When a stacker's forks land on something, the lift chain goes slack and can jump off its sheave. A keeper over each sheave has to prevent that.
- Datum: the sheave axis, and distance s along it from the sheave's support plate.
- Sheave rim 108 mm in diameter, s 3 to 53.
- Leaf chain 12 thick and 19.5 wide, centred at s 16.5 on a 50 mm radius, in a groove 10 deep.
- A 7 mm cable runs at s 46 in a groove 7.5 deep.
- Both leave the sheave straight down on either side.
- The mast head's flat underside is 65 mm above the axis. Two M6 screws come down through it at s 19 and 43.
- With the mast down, chain anchors reach to 59 mm below the axis.
- 200 a year; no load but a slack chain's push.

Chain and cable are in contact with the sheave over its upper half, so the keeper is a hood over that half. It is a strip of 6 mm S235, 48 wide, laser-cut and rolled into an arch with a 50 mm inside radius. Its flat top lies against the mast head and its legs end 20 mm below the axis, past the points where the chain leaves the rim.

The inside is 59 mm from the axis at top and sides, 5 from the rim. The chain stands 2 mm proud, so it can rise only 3 and stays 7 mm deep in its groove. In the two bends the gap opens to 8.7 mm. The chain still cannot get out there, but a 7 mm cable could, so the cable also depends on being kept taut.

Both M6 holes are tapped in the hood itself, so no nut has to be held between hood and sheave.

The model, in build123d:

```python
"""Chain keeper. The sheave axis is the Y axis, z is up, and y = 0 lies at s 31."""

from build123d import *

UP = (0, 0, 1)
DOWN = (0, 0, -1)
INNER_TOP = 1955
HEAD_T = 40
HEAD_Z = INNER_TOP - HEAD_T
SHEAVE_Z = 1850
KEEPER_W = 48
KEEPER_T = 6
KEEPER_R = 50
KEEPER_DROP = 20
KEEPER_HOLES = (-12, 12)


def side_view(y):
    """The upright plane at y, drawn as (x, z); it extrudes toward -y."""
    return Plane.XZ.offset(-y)


def outline(plane, corners):
    """A sketch through corners (u, v), or (u, v, radius) where one is rounded."""
    with BuildSketch(plane) as sketch:
        Polygon(*[c[:2] for c in corners], align=None)
        for u, v, radius in (c for c in corners if len(c) > 2 and c[2]):
            fillet(sketch.vertices().sort_by_distance((u, v, 0))[0], radius)
    return sketch.sketch


def slab(plane, corners, thickness, mode=Mode.ADD):
    extrude(outline(plane, corners), thickness, dir=plane.z_dir, mode=mode)


def rod(d, length, points=((0, 0, 0),), way=UP, mode=Mode.ADD):
    with Locations(*[Plane(point, z_dir=way).location for point in points]):
        Cylinder(d / 2, length, align=(Align.CENTER, Align.CENTER, Align.MIN), mode=mode)


def drill(d, depth, points=((0, 0, 0),), way=UP):
    rod(d, depth, points, way, Mode.SUBTRACT)


def bent(path, thickness, radius):
    """The section of a sheet that lies to the left of a path and is bent at its corners."""
    ways = [(Vector(*b) - Vector(*a)).normalized() for a, b in zip(path, path[1:])]
    here, there = [], []
    for point, before, after in zip(path, [ways[0], *ways], [*ways, ways[-1]]):
        mitre = Vector(0, 0, 1).cross(before + after) * (thickness / (1 + before.dot(after)))
        turn = before.cross(after).Z
        radii = (0, 0) if abs(turn) < 1e-9 else (radius + thickness, radius) if turn > 0 else (radius, radius + thickness)
        here.append((*point, radii[0]))
        there.append((point[0] + mitre.X, point[1] + mitre.Y, radii[1]))
    return here + there[::-1]


reach = HEAD_Z - SHEAVE_Z
with BuildPart() as hood:
    slab(side_view(KEEPER_W / 2), bent([(reach, -KEEPER_DROP), (reach, reach), (-reach, reach), (-reach, -KEEPER_DROP)], KEEPER_T, KEEPER_R), KEEPER_W)
    drill(6, KEEPER_T, [(0, y, reach) for y in KEEPER_HOLES], DOWN)

result = hood.part
```
